Each shelf of the delivery robot rests on two supports, one at either end, fixed to upright aluminium walls. Design that support; we need 1,200 a year.

Datum: the shelf's underside at the wall, halfway along. The wall is flat, 2 mm thick and 338 mm long, with M4 rivet nuts set flush 9 mm below the datum, at the middle and 130 mm to each side. The shelf is a 4 mm plate that stops 1 mm short of the wall and is held down by structural tape. Dishes stand underneath, so hang down no more than 20 mm.

A shelf carries 10 kg, and someone may lean on its open edge with 200 N; count on 250 N at one support, near its end. Guests see it, and it gets wiped daily.

Standard aluminium angle, 15 × 15 × 2 mm, already has the right shape. It only needs sawing, three drilled holes, deburring and paint, so nothing is gained by folding or milling it.

The level leg gives the tape 14 mm of overlap under the shelf. If 250 N acts at its tip and 50 mm of length works, the root sees 250 × 13 / (50 × 2² / 6) = 98 N/mm². The angle is 6063-T6, which yields at about 170 N/mm², so it holds.

The hanging leg takes up 15 of the 20 mm allowed. With the holes 9 mm down, the M4 heads sit clear of the level leg above them, and the leg reaches 6 mm below their centres to bear against the wall. Levered about that lower edge, the nearest screw could see 250 × 15 / 6 = 625 N.

At 328 mm long, it ends 5 mm inside the wall at each side. A hand that wipes under the shelf meets the sawn ends, and sharp edges there could cut it, so they are broken by 0.5 mm all round before painting.

The model, in build123d:

```python
"""Ledge."""

from build123d import *

CLEAR = {3: 3.4, 4: 4.5, 5: 5.5, 6: 6.6, 8: 9}
LEDGE, LEDGE_T, LEDGE_L, LEDGE_SCREW_Y, LEDGE_SCREW_DOWN = 15, 2, 328, (-130, 0, 130), 9
EDGE_BREAK = 0.5  # on the sawn ends, where a wiping hand meets them


def holes(points, d):
    """Round holes in a sketch."""
    with BuildSketch() as sketch:
        with Locations(*points):
            Circle(d / 2)
    return sketch.sketch


with BuildPart() as ledge:
    with BuildSketch(Plane.XZ):
        Rectangle(LEDGE, LEDGE_T, align=Align.MAX)
        Rectangle(LEDGE_T, LEDGE, align=Align.MAX)
    extrude(amount=LEDGE_L / 2, both=True)
    with BuildSketch(Plane.YZ):
        add(holes([(y, -LEDGE_SCREW_DOWN) for y in LEDGE_SCREW_Y], CLEAR[4]))
    extrude(amount=-LEDGE_T, mode=Mode.SUBTRACT)
    chamfer([edge for end in ledge.faces().filter_by(Plane.XZ) for edge in end.edges()], EDGE_BREAK)

result = ledge.part
```
